A multirotor's electronics ride on a deck above its power board. Measured from the deck's centre, it rests on four M3 posts at (±36, 0) and (0, ±58) mm. It carries a flight controller of 54 x 68 mm in the middle on a foam pad, a receiver of 56 x 46 mm at (0, -92), a radio of 36 x 50 mm at (-20, 92) and a regulator of 30 x 50 mm at (22, 92), 210 g in all, held by adhesive tape. Leads of up to 3.5 mm must drop from the modules' ends to the arms below; the room under the lid is 100 mm wide and 260 mm long, it is dry, and 100 decks are needed a year.

All modules sit on one plane, so a flat plate does the job, and laser cutting needs no tool. I take 1.5 mm 5052 sheet, anodised, 84 x 240 mm with 10 mm corners.

Four windows of 20 x 24 mm at (±17, ±50) lie in the gaps between the controller and its neighbours, so leads go straight down from the sockets. A further window under each module saves weight and leaves a rim for the tape.

The ends overhang the outer posts by 62 mm. Radio and regulator weigh 80 g with their centre 34 mm past the post: 0.8 N x 34 mm = 27 N mm. The section there, less windows and hole, is 40 mm wide, which gives about 2 MPa for each g of acceleration. Thickness is therefore no concern for strength. The post holes are 3.4 mm.

The part in build123d (millimetres):

```python
"""Avionics deck."""

from build123d import *

CLEAR = {3: 3.4, 4: 4.5, 5: 5.5, 6: 6.6}
BOARD_HOLES = [(36, 0), (0, 58), (-36, 0), (0, -58)]
DECK = (84, 240)
DECK_T = 1.5
DECK_SLOT = (17, 50)
RECEIVER_AT, RADIO_AT, REGULATOR_AT = (0, -92), (-20, 92), (22, 92)

with BuildPart() as deck:
    with BuildSketch():
        RectangleRounded(*DECK, 10)
        with Locations(*BOARD_HOLES):
            Circle(CLEAR[3] / 2, mode=Mode.SUBTRACT)
        with GridLocations(2 * DECK_SLOT[0], 2 * DECK_SLOT[1], 2, 2):
            RectangleRounded(20, 24, 5, mode=Mode.SUBTRACT)
        with Locations((0, 0), RECEIVER_AT):
            RectangleRounded(26, 26, 6, mode=Mode.SUBTRACT)
        with Locations(RADIO_AT, REGULATOR_AT):
            RectangleRounded(18, 34, 6, mode=Mode.SUBTRACT)
    extrude(amount=DECK_T)

result = deck.part
```
